- Turns a servo's horn. Datum: underside of the lower bearing, on the output axis.
- Bearings: 5 mm bore, 0 to 3 mm; 6 mm bore, 14.7 to 18.2 mm. The shaft must lift out of the lower one.
- An O-ring runs on the 6 mm shaft from 18.2 to 19.4 mm.
- Horn: 25-tooth spline, 5.9 mm over the tips, M3 screw; top at 24.7 mm, 4.5 mm clear of the case.
- Driving pinion: 12 teeth, module 0.4, shift +0.5, axis 11 mm away, teeth from 7.0 to 11.8 mm; ratio 3.58:1. A wheel above it overlaps this part from 11.8 to 14.2 mm and reaches to 3.76 mm from this part's axis; one below it, from 3.5 to 4.6 mm, reaches to 3.32 mm.
- Case walls: 8.99 mm from the axis.
- A magnet holder's hexagon, 2.58 mm across flats and 4 mm long, is pushed in from −0.3 mm and must turn with the shaft.
- Stall: 2.45 N·m, with 98 N sideways at the top.
- 30,000 a year.

Wheel, shaft and spline are one piece, so no joint has to carry 2.45 N·m. Metal injection moulding forms the spline, the hexagon socket and the hollow under the wheel at once. Teeth and journals need more accuracy, so the wheel is hobbed, the part case-hardened up to the horn's thread, and the journals ground.

- The wheel has 43 teeth and a 4.3 mm face, and ends 0.5 mm below the overlapping wheel. At 17.6 mm across it clears the case by 0.19 mm.
- The hollow, 13 mm across and 2.5 mm deep, saves about 2 g and leaves a 1.8 mm web.
- The upper journal is 6.008 mm and grips its bearing; the lower is 4.992 mm and slides out.
- The spline's gaps run out on a cone, which leads bearing and O-ring on to the journal.
- Torsion at the spline's root, round the 3 mm hole, is 2,450 × 2.55 / 58.5 = 107 N/mm².

CAD program (build123d, mm):

```python
"""Output gear. Wheel, shaft and spline in one piece; z = 0 is the wheel's underside."""

import math
from collections import namedtuple
from build123d import *

SPLINE_Z = 47.2
DRAFT = 1
SLIP = 0.05  # play of a locating fit
LEAD_IN = 0.3
UP = (Align.CENTER, Align.CENTER, Align.MIN)
Gear = namedtuple("Gear", "module teeth shift face addendum backlash")
PRESSURE_ANGLE, TOPPED = 20, 0.85
FAST_BACKLASH, SLOW_BACKLASH = 0.05, 0.04
FIRST_WHEEL = Gear(0.3, 50, -0.4, 1.1, 1, FAST_BACKLASH)
FIRST_PINION = Gear(0.3, 12, 0.3, 1.9, TOPPED, 0)
THIRD_WHEEL = Gear(0.4, 35, -0.4, 2.4, 1, SLOW_BACKLASH)
THIRD_PINION, OUTPUT_WHEEL = Gear(0.4, 12, 0.5, 4.8, TOPPED, 0), Gear(0.4, 43, -0.5, 4.3, 1, SLOW_BACKLASH)
GEAR_GAP = 0.5
GEAR_BREAK = 0.1
COLLAR_L = GEAR_GAP
SPLINE_TEETH, SPLINE_D, SPLINE_ROOT_D, SPLINE_L, SPLINE_LAND, SPLINE_CHAMFER = 25, 5.9, 5.1, 5, 0.15, 0.5
HORN_THREAD, HORN_THREAD_DEPTH, HORN_DRILL, HORN_DRILL_DEPTH = 3, 5, 2.5, 8
HUB_D, SHANK_D, HUB_R = 6.8, 5.8, 0.5  # shoulders for the upper and the lower bearing
DISH_D, DISH_DEPTH = 13, 2.5  # hollow under the wheel
KEY_AF = 2.5
KEY_L = 4
KEY_CORE_DEPTH = 11.5
Bearing = namedtuple("Bearing", "bore outside width")
UPPER, LOWER = Bearing(6, 13, 3.5), Bearing(5, 11, 3)
RING_FIT = 0.008
JOURNAL_D, FOOT_D = UPPER.bore + RING_FIT, LOWER.bore - RING_FIT  # m5 above; g6 below, where the shaft lifts out. The outer rings sit size for size.
DECK_Z, DECK_T, BUSH_L = 24, 1.6, 2  # heights in capitals (_Z) count from the servo's floor, 22.5 mm below the lower bearing's underside
GEAR_FLOOR_Z = DECK_Z + DECK_T
FIRST_Z = DECK_Z + BUSH_L
THIRD_Z = FIRST_Z + FIRST_WHEEL.face + FIRST_PINION.face + COLLAR_L
THIRD_WHEEL_Z = THIRD_Z + THIRD_PINION.face
OUTPUT_Z = THIRD_WHEEL_Z - GEAR_GAP - OUTPUT_WHEEL.face
UPPER_Z = THIRD_WHEEL_Z + THIRD_WHEEL.face + GEAR_GAP  # underside of the upper bearing
LOWER_Z = GEAR_FLOOR_Z - 2 * SLIP - LOWER.width
FOOT_Z = LOWER_Z - LEAD_IN  # the output shaft's lower end
COVER_DRAFT = 0.6


def tip_d(gear):
    return gear.module * (gear.teeth + 2 * gear.addendum + 2 * gear.shift)


def root_d(gear):
    return gear.module * (gear.teeth - 2.5 + 2 * gear.shift)


def lean(height, angle=DRAFT):
    return height * math.tan(math.radians(angle))


def level(z):
    return Plane.XY.offset(z)


def toothed(gear, z=0):
    """Outline of an involute gear with a tooth on +x."""
    pressure = math.radians(PRESSURE_ANGLE)
    pitch_r, root_r, tip_r = gear.module * gear.teeth / 2, root_d(gear) / 2, tip_d(gear) / 2
    base_r = pitch_r * math.cos(pressure)
    thick = gear.module * (math.pi / 2 + 2 * gear.shift * math.tan(pressure)) - gear.backlash

    def half_angle(r):
        roll = math.acos(min(base_r / r, 1))
        return thick / (2 * pitch_r) + math.tan(pressure) - pressure - math.tan(roll) + roll

    def at(r, angle):
        return r * math.cos(angle), r * math.sin(angle)

    radii = [root_r + (tip_r - root_r) * k / 5 for k in range(6)]
    step = 2 * math.pi / gear.teeth
    with BuildSketch(level(z)) as outline:
        with BuildLine():
            for k in range(gear.teeth):
                rising = [at(r, k * step - half_angle(r)) for r in radii]
                falling = [at(r, k * step + half_angle(r)) for r in reversed(radii)]
                Spline(rising)
                ThreePointArc(rising[-1], at(tip_r, k * step), falling[0])
                Spline(falling)
                ThreePointArc(falling[-1], at(root_r, (k + 0.5) * step), at(root_r, (k + 1) * step - half_angle(root_r)))
        make_face()
    return outline.sketch


def serration():
    """Corners of the spline's outline: straight flanks, with a land at tip and root."""
    corners, step = [], 2 * math.pi / SPLINE_TEETH
    for k in range(SPLINE_TEETH):
        for d, middle in ((SPLINE_D, k * step), (SPLINE_ROOT_D, (k + 0.5) * step)):
            corners += [(d / 2 * math.cos(middle + side * SPLINE_LAND / d), d / 2 * math.sin(middle + side * SPLINE_LAND / d)) for side in (-1, 1)]
    return corners


def half_section(points, x=0):
    """A section to revolve, from (radius, height) points, about an upright axis at x."""
    with BuildSketch(Plane.XZ) as section:
        with BuildLine():
            Polyline([(x + r, z) for r, z in points], close=True)
        make_face()
    return section.sketch


def rims(builder, z, d):
    """The round edges of about this diameter at this height."""
    return [e for e in builder.edges().filter_by(GeomType.CIRCLE) if abs(e.arc_center.Z - z) < 0.01 and abs(2 * e.radius - d) < 0.1]


def output_spline(draft=0):
    top, spline_r = SPLINE_Z - OUTPUT_Z, SPLINE_D / 2
    with BuildPart() as spline:
        with BuildSketch(level(top - SPLINE_L)):
            Polygon(serration(), align=None)
        extrude(amount=SPLINE_L, taper=draft)
        tip_chamfer = [(spline_r - SPLINE_CHAMFER, top), (spline_r + SPLINE_CHAMFER, top), (spline_r + SPLINE_CHAMFER, top - 2 * SPLINE_CHAMFER)]
        revolve(half_section(tip_chamfer), mode=Mode.SUBTRACT)
    return spline.part


def key_socket():
    """The magnet carrier's hexagon in the output shaft's lower end, and the core above it"""
    with BuildPart() as socket:
        with BuildSketch(level(FOOT_Z - OUTPUT_Z)):
            RegularPolygon(KEY_AF / 2, 6, major_radius=False)
        extrude(amount=KEY_L + GEAR_GAP)
        with Locations((0, 0, FOOT_Z - OUTPUT_Z)):
            Cone(KEY_AF / 2 - SLIP, KEY_AF / 2 - SLIP - lean(KEY_CORE_DEPTH, COVER_DRAFT), KEY_CORE_DEPTH, align=UP)
            Cone(KEY_AF / 2 + LEAD_IN, KEY_AF / 2 - SLIP, LEAD_IN + SLIP, align=UP)
    return socket.part


top, journal_z, foot_z, shank_z = (z - OUTPUT_Z for z in (SPLINE_Z, UPPER_Z, FOOT_Z, LOWER_Z + LOWER.width))
spline_z, run_out = top - SPLINE_L, (JOURNAL_D - SPLINE_ROOT_D) / 2
with BuildPart() as gear:
    extrude(toothed(OUTPUT_WHEEL), OUTPUT_WHEEL.face)
    Cone(DISH_D / 2, DISH_D / 2 - lean(DISH_DEPTH), DISH_DEPTH, align=UP, mode=Mode.SUBTRACT)

    # The shaft has no groove: the spline's gaps run out on a cone, which leads bearing and seal on to the journal
    revolve(half_section([
        (0, foot_z), (FOOT_D / 2 - LEAD_IN, foot_z), (FOOT_D / 2, foot_z + LEAD_IN), (FOOT_D / 2, shank_z), (SHANK_D / 2, shank_z),
        (SHANK_D / 2, DISH_DEPTH), (HUB_D / 2, DISH_DEPTH), (HUB_D / 2, journal_z), (JOURNAL_D / 2, journal_z), (JOURNAL_D / 2, spline_z),
        (SPLINE_ROOT_D / 2 - SLIP, spline_z + run_out), (0, spline_z + run_out)]))
    fillet(rims(gear, OUTPUT_WHEEL.face, HUB_D) + rims(gear, DISH_DEPTH, SHANK_D) + rims(gear, DISH_DEPTH, DISH_D), HUB_R)
    fillet(rims(gear, journal_z, JOURNAL_D) + rims(gear, shank_z, FOOT_D), GEAR_BREAK)
    add(output_spline())
    with Locations((0, 0, top)):
        CounterSinkHole(HORN_THREAD / 2, HORN_THREAD / 2 + 2 * GEAR_BREAK, HORN_THREAD_DEPTH, 90)
        Hole(HORN_DRILL / 2, HORN_DRILL_DEPTH)
    add(key_socket(), mode=Mode.SUBTRACT)

result = gear.part
```
